This is the floor beam under the sliding chair of a rehabilitation machine. Heights count from the floor, y along the beam, x across it from the middle.

- Ends at y = -630 and 570. Supported at y = -630 by another rail and at y = 397 by side arms on its flanks. The chair and sitter bring 2.6 kN anywhere between y = -200 and 405.
- Two guide rods at x = ±90 stand on supports that sit 20 mm above the floor. M6 screws come from below at y = ±105, ±225, ±345 and ±465.
- M6 screws from below also hold spring posts at x = 0, y = ±530, and pedal mounts at x = -50, 6 and 36, y = -46 and -16.
- A 10 mm thick pedal arm crosses the -x side at y = -31, between heights 39 and 66. It pivots at x = -50 and must stop after 4° downward.
- A connector bracket takes two M5 screws on the +x side, at y = 140 and 180, height 62.
- At most 295 wide; the carriage passes above height 93.
- Indoor clinic; 300 a year.

The beam needs a flat floor for the rod supports and two flanks for stiffness, so I fold one channel from 5 mm mild steel. It is 290 wide and 75 high, with its lips at height 90. Laser cutting and folding suit 300 a year, since neither needs a tool of its own.

With 2.6 kN in the middle of the 1,027 mm span, the bending moment is about 670 Nm. The weakest section is at the pedal's window, where one flank is cut. It still has about 14,000 mm³, which gives 48 MPa.

That window is 24 mm wide for the 10 mm arm. Its sill lies at 32.3 mm, where the arm lands after 4°, so the flank itself is the pedal's stop. The floor has 6.6 mm clearance holes for all M6 screws. The two M5 threads are tapped straight into the 5 mm flank. The lips' edges are chamfered by 0.4 mm, because hands reach them.

The part in build123d (millimetres):

```python
"""Chair rail base."""

import math
from build123d import *

X, Y, Z = Vector(1, 0, 0), Vector(0, 1, 0), Vector(0, 0, 1)
SIDES = (-1, 1)
EDGE_BREAK = 0.4
CLEAR = {3: 3.4, 4: 4.5, 5: 5.5, 6: 6.6, 8: 9, 10: 11, 12: 13.5}
RAIL_W = 290
BASE_Z, BASE_T, BASE_R, BASE_TOP = 15, 5, 5, 90
BED = BASE_Z + BASE_T
BAY = 555
BULKHEAD_T = 15
RAIL_END = BAY + BULKHEAD_T
JUNCTION = 60
BASE_PATH = [(s * (RAIL_W - BASE_T) / 2, z) for s, z in ((-1, BASE_TOP), (-1, BED - BASE_T / 2), (1, BED - BASE_T / 2), (1, BASE_TOP))]
ROD_X = 90
ROD_SCREWS = [s * (105 + 120 * k) for s in SIDES for k in range(4)]
PIVOT_X = 36
SPRING_Y = 530
HEAD_PEDAL_Y = 385
CHAIR_PEDAL_Y = -31
PEDAL_SWING = 4
PEDAL_PLACES = [(-HEAD_PEDAL_Y, HEAD_PEDAL_Y), (CHAIR_PEDAL_Y,)]
TREADLE_T = 10
TREADLE_Z = 39
TREADLE_TOP = 66
FULCRUM_X = -50
LIFT_PIN_X = 6
MOUNT_SCREW_Y = 15
CHAIR_SOCKET = 160
SOCKET_SCREWS = [(s * 20, 62) for s in SIDES]
DOWN = (Align.CENTER, Align.CENTER, Align.MAX)
CUT = Mode.SUBTRACT


def aim(point, out, across=None):
    """A place whose Z points along out and whose X points along across."""
    if across is None:
        across = X if abs(out.X) < 1e-9 else Y if abs(out.Y) < 1e-9 else Z
    return Plane(origin=point, x_dir=across, z_dir=out).location


def block(xs, ys, zs, mode=Mode.ADD):
    with Locations((min(xs), min(ys), min(zs))):
        Box(*(abs(b - a) for a, b in (xs, ys, zs)), align=Align.MIN, mode=mode)


def about(size, middle=0):
    return middle - size / 2, middle + size / 2


def outline(points, plane=Plane.XY):
    """A sketch through corners (u, v) or (u, v, radius)."""
    with BuildSketch() as sketch:
        Polygon(*[p[:2] for p in points], align=None)
        for u, v, radius in (p for p in points if len(p) == 3):
            fillet(sketch.vertices().sort_by_distance((u, v, 0))[0], radius)
    return plane * sketch.sketch


def prism(points, span, plane=Plane.XY, mode=Mode.ADD):
    extrude(outline(points, plane.offset(span[0])), span[1] - span[0], dir=plane.z_dir, mode=mode)


def holes(points, out, d, depth, sink=0):
    """Holes into the face that looks along out, countersunk at 90 degrees to the diameter sink."""
    with Locations(*[aim(p, out) for p in points]):
        Cylinder(d / 2, depth, align=DOWN, mode=CUT)
        if sink:
            Cone(d / 2, sink / 2, (sink - d) / 2, align=DOWN, mode=CUT)


def folded(path, t, radius):
    """The section of a sheet whose middle follows path, bent to an inside radius; a corner (u, v, radius) has its own."""
    points, radii = [Vector(*p[:2]) for p in path], [(*p, radius)[2] for p in path]
    ways = [(b - a).normalized() for a, b in zip(points, points[1:])]
    faces = {1: [], -1: []}
    for p, r, a, b in zip(points, radii, ways[:1] + ways, ways + ways[-1:]):
        mitre, turn = Z.cross(a + b) / (1 + a.dot(b)), a.cross(b).Z
        for side, face in faces.items():
            q = p + mitre * (side * t / 2)
            face.append((q.X, q.Y, r + t * (side * turn < 0)) if abs(turn) > 1e-6 else (q.X, q.Y))
    return faces[-1] + faces[1][::-1]


def break_lips(channel, z):
    """Both edges of each lip of a channel along Y."""
    chamfer(channel.edges().filter_by(Axis.Y).filter_by_position(Axis.Z, *about(EDGE_BREAK, z)), EDGE_BREAK)


def rail_base(span, pedals, sockets):
    """The folded channel with its holes and windows; the foot of a pedal's window is that pedal's stop."""
    prism(folded(BASE_PATH, BASE_T, BASE_R), (-span[1], -span[0]), Plane.XZ)
    holes([(s * ROD_X, y, BED) for s in SIDES for y in ROD_SCREWS], Z, CLEAR[6], BASE_T)
    holes([(x, y + s * MOUNT_SCREW_Y, BED) for x in (FULCRUM_X, LIFT_PIN_X, PIVOT_X) for y in pedals for s in SIDES], Z, CLEAR[6], BASE_T)
    holes([(0, s * SPRING_Y, BED) for s in SIDES], Z, CLEAR[6], BASE_T)
    holes([(RAIL_W / 2, y + v, z) for y in sockets for v, z in SOCKET_SCREWS], X, 5, BASE_T)
    sill = TREADLE_Z - (RAIL_W / 2 + FULCRUM_X) * math.tan(math.radians(PEDAL_SWING))
    for y in pedals:
        block((-RAIL_W / 2, BASE_T - RAIL_W / 2), about(TREADLE_T + 14, y), (sill - 0.05, TREADLE_TOP), CUT)


with BuildPart() as p:
    rail_base((-RAIL_END - JUNCTION, RAIL_END), PEDAL_PLACES[1], [CHAIR_SOCKET])
    break_lips(p, BASE_TOP)

result = p.part
```
